Two folding blades have to be carried on a drone's motor, and this is the piece between them. It sits on the bell's flat boss, 42 mm across, at z = 0. A shaft head of 15.97 mm stands 2.5 mm up in the middle, and M4 threads lie at x = ±13, y = ±9. Beyond the boss the bell is 2.5 mm lower.

The blades pivot at x = ±38 mm. Their roots have an 18 mm radius and are 15 mm thick with washers, plus 0.9 mm for a spring washer below. A 2.5 mm plate closes the top. Each pivot screw has an 8 mm shoulder, 20 mm long, then 11 mm of M6. Each blade pulls 3.4 kN at 4,000 rpm, and must fold 90° either way and stop just beyond. Balance matters. Outdoors; 1,800 a year.

The pull of 3.4 kN and the need for balance point to solid 6061, with every feature milled from above in one clamping so that the pivots stay true to the centre bore. That bore is reamed 16 H7 to sit on the shaft head.

An 11 mm floor carries the screws' threads, and a middle block 15.9 mm higher holds the top plate at the right gap. Each shoulder enters the floor by 20 − 2.5 − 15.9 = 1.6 mm, in an 8.05 mm counterbore. Floor and plate then share the pull about equally, and the thread isn't bent. The counterbore sees 1,700 / (8 × 1.6) = 133 MPa, about half of yield.

The block is 39.4 mm long, which leaves 0.3 mm to the round blade roots and stops their flanks just past 90°. The floor narrows toward its ends. Two 8 mm wells beside the bore take balancing putty, shut in by bell and plate; two more 8 mm holes save weight.

The model, in build123d:

```python
"""Propeller hub."""

import math
from build123d import *

HUB_BORE = 16
PIVOT_R = 38
EYE_D = 8
TAB_R = 18
TAB_T = 14
WASHER_T = 0.5
HUB_FLOOR, HUB_W, HUB_END_R, HUB_WAIST, PLATE_T = 11, 32, 11, 17, 2.5
HUB_BLOCK = PIVOT_R - TAB_R - 0.3
HUB_SCREWS = [(x, y) for x in (13, -13) for y in (9, -9)]
HUB_TRIM_R, HUB_TRIM_D = 14, 8  # two wells for balancing putty, shut in by bell and plate
HORN_HOLE_R, HORN_HOLE = 27, 8  # lightening holes
SHOULDER_L = 20
WAVE_GAP = 0.9
FORK_GAP = WAVE_GAP + TAB_T + 2 * WASHER_T
PIVOT_PILOT = SHOULDER_L - PLATE_T - FORK_GAP
LOW, CUT = (Align.CENTER, Align.CENTER, Align.MIN), Mode.SUBTRACT


def tan(degrees):
    return math.tan(math.radians(degrees))


def at(point, way=(0, 0, 1), x=None):
    return Location(Plane(point, x_dir=x, z_dir=way))


def posts(points, z0, z1, d, draft=0.0, mode=Mode.ADD):
    """Round posts or holes from z0 to z1, d across at z0; they narrow toward z1 by the draft."""
    end, high = d - 2 * abs(z1 - z0) * tan(draft), abs(z1 - z0)
    with Locations(*[at((x, y, z0), (0, 0, z1 - z0), (1, 0, 0)) for x, y in points]):
        Cone(d / 2, end / 2, high, align=LOW, mode=mode) if draft else Cylinder(d / 2, high, align=LOW, mode=mode)


PIVOTS, HUB_WELLS, HORN_HOLES = ([(x, 0), (-x, 0)] for x in (PIVOT_R, HUB_TRIM_R, HORN_HOLE_R))
PILOT_D = EYE_D + 0.05


def hub_outline():
    with BuildSketch() as outline:
        Polygon(*[(sx * x, sy * y) for sx, sy, order in ((1, -1, 1), (1, 1, -1), (-1, 1, 1), (-1, -1, -1))
                  for x, y in [(HUB_WAIST, HUB_W / 2), (PIVOT_R + HUB_END_R, HUB_END_R - 2)][::order]], align=None)
        fillet([v for v in outline.vertices() if abs(v.X) > PIVOT_R], HUB_END_R - 1)
        fillet([v for v in outline.vertices() if abs(v.X) < HUB_BLOCK], 20)
    return outline.face()


def hub_block():
    with BuildSketch() as outline:
        RectangleRounded(2 * HUB_BLOCK, HUB_W - 4, 3)
    return outline.face()


with BuildPart() as hub:
    extrude(hub_outline(), amount=HUB_FLOOR, dir=(0, 0, 1))
    extrude(hub_block(), amount=HUB_FLOOR + FORK_GAP, dir=(0, 0, 1))
    posts([(0, 0)], 0, HUB_FLOOR + FORK_GAP, HUB_BORE, mode=CUT)
    posts(HUB_SCREWS, 0, HUB_FLOOR + FORK_GAP, 4.5, mode=CUT)
    posts(HUB_WELLS, 0, HUB_FLOOR + FORK_GAP, HUB_TRIM_D, mode=CUT)
    posts(HORN_HOLES, 0, HUB_FLOOR, HORN_HOLE, mode=CUT)
    posts(PIVOTS, 0, HUB_FLOOR, 6, mode=CUT)
    posts(PIVOTS, HUB_FLOOR, HUB_FLOOR - PIVOT_PILOT, PILOT_D, mode=CUT)

result = hub.part
```
